This is the body of a conveyor roller; each conveyor has one at either end, which makes 120 a year. The belt is 1,300 mm wide and 2 mm thick. It slides on a flat bed whose top lies 40 mm above the roller's axis, and must run on to the roller without a step.

Two guides under the belt's edges leave 1,276 mm clear between them. Turned steel ends close the roller. Each has a plug that enters it by 40 mm, and outside it a 12 mm rim that continues the running surface; these rims also have to fit between the guides. The bearings are 1,331 mm apart.

Tension and drive load the roller with up to 3 kN, spread over its length, at about 95 rpm. Board dust is about.

The bed's height fixes the diameter at 80 mm. Two rims of 12 mm leave 1,252 mm between the guides, so the tube is 1,250 mm long.

I take cold-drawn S235 tube with a 5 mm wall. Its bore is already held to H9, so the plugs fit without boring, and the only work is two saw cuts. The wall also gives the journals' welds enough metal. Zinc plating follows once the roller is welded.

With I = 8.3e5 mm⁴, 3 kN bends it by 5 x 3,000 x 1,331³ / (384 x 206,000 x 8.3e5) = 0.54 mm. The stress is 3,000 x 1,331 / 8 / 20,800 = 24 MPa. A 3 mm wall would bend 0.8 mm and save only about 4 kg. The surface stays plain, as the guides do the tracking.

The model, in build123d:

```python
"""Roller tube."""

from build123d import *

RIGHT = (1, 0, 0)
BACK = (0, 1, 0)
UP = (0, 0, 1)
ROLLER_D = 80
ROLLER_WALL = 5
ROLLER_L = 1250


def at(point, z=UP, x=None):
    """A place whose own z and x axes point these ways."""
    return Plane(origin=point, z_dir=z, x_dir=x or (BACK if abs(Vector(z).X) > 0.9 else RIGHT)).location


def boss(points, d, height, way=UP, mode=Mode.ADD):
    with Locations(*[at(p, way) for p in points]):
        Cylinder(d / 2, height, align=(Align.CENTER, Align.CENTER, Align.MIN), mode=mode)


def disc(d, z0, z1, mode=Mode.ADD):
    boss([(0, 0, z0)], d, z1 - z0, mode=mode)


with BuildPart() as tube:  # cold-drawn tube with an H9 bore
    disc(ROLLER_D, -ROLLER_L / 2, ROLLER_L / 2)
    disc(ROLLER_D - 2 * ROLLER_WALL, -ROLLER_L / 2, ROLLER_L / 2, Mode.SUBTRACT)

result = tube.part
```
